This bottle stores light-sensitive titrant and is the stand for a hand-driven burette screwed to its neck.

- Neck: 38-430, thread 37.5 mm x 4.23, 24 mm from rim to shoulder. An adapter 50.8 mm across comes down to 23.2 mm below the rim.
- Tubes through the neck: one on the axis, 9.6 mm across its fitting, and one of 4 mm centred 11 mm off the axis. They turn with the burette.
- The pick-up end can be set about 180 to 325 mm below the rim.
- Contents: 1.25 L usable, with the pick-up 20 mm above the floor.
- Load: a burette of about 0.5 kg standing above the rim.
- Limits: 125 mm across, rim at most 250 mm above the bench, 0.7 kg empty.
- Acids, bases and alcoholic solutions to 1 mol/L, 15 to 40 C.
- 10,000 a year.

Acids, alcohols and light point to amber glass, blown in a mould with its neck thread and then annealed.

The body is 110 mm across with a 3 mm wall. Its inside, π × 52² × 195.5 less the rounded corners and raised base, is about 1.58 L; 1.40 L lies above the pick-up. The glass comes to about 243 cm³, or 0.6 kg. A 4 mm wall would add nearly 0.2 kg and miss the limit.

The 28.5 mm neck bore leaves 1.25 mm outside the offset tube as it swings round. The adapter ends 0.8 mm above the shoulder, which is flat only close to the neck and then falls away on a 34 mm radius.

Large radii let the glass spread evenly in the mould. The base is pushed up 4 mm in the middle, so the bottle stands on a ring about 86 mm across and does not rock on a bulge. The rim is 225.5 mm above the bench.

CAD program (build123d, mm):

```python
"""Bottle."""

from build123d import *

CUT = Mode.SUBTRACT
BOTTLE_R, BOTTLE_WALL, SHOULDER, RIM = 55, 3, 201.5, 225.5
NECK_D = 37.5
NECK_BORE = 28.5
BOTTLE_FLOOR = 7
BOTTLE_OUT = [(0, 4), (26, 4, 20), (38, 0, 14), (BOTTLE_R, 0, 12), (BOTTLE_R, SHOULDER, 34), (NECK_D / 2, SHOULDER, 1.5), (NECK_D / 2, RIM)]
BOTTLE_IN = [(0, BOTTLE_FLOOR), (26.5, BOTTLE_FLOOR, 23), (38.5, BOTTLE_WALL, 11), (BOTTLE_R - BOTTLE_WALL, BOTTLE_WALL, 9),
             (BOTTLE_R - BOTTLE_WALL, SHOULDER - BOTTLE_WALL, 31), (NECK_BORE / 2, SHOULDER - BOTTLE_WALL, 6), (NECK_BORE / 2, RIM + 1)]


def outline(points, plane=Plane.XY):
    """A face through (u, v) points; a third number rounds that corner."""
    face = Face(Wire.make_polygon([p[:2] for p in points]))
    for u, v, r in (p for p in points if len(p) > 2):
        face = face.fillet_2d(r, [face.vertices().sort_by_distance((u, v))[0]])
    return plane * face


def turned(*points, on=Plane.XY):
    """The (radius, height) outline, revolved about the plane's normal."""
    return on * Solid.revolve(outline(points, Plane.XZ), 360, Axis.Z)


with BuildPart() as part:
    add(turned(*BOTTLE_OUT, (0, RIM)))
    add(turned(*BOTTLE_IN, (0, RIM + 1)), mode=CUT)

result = part.part
```
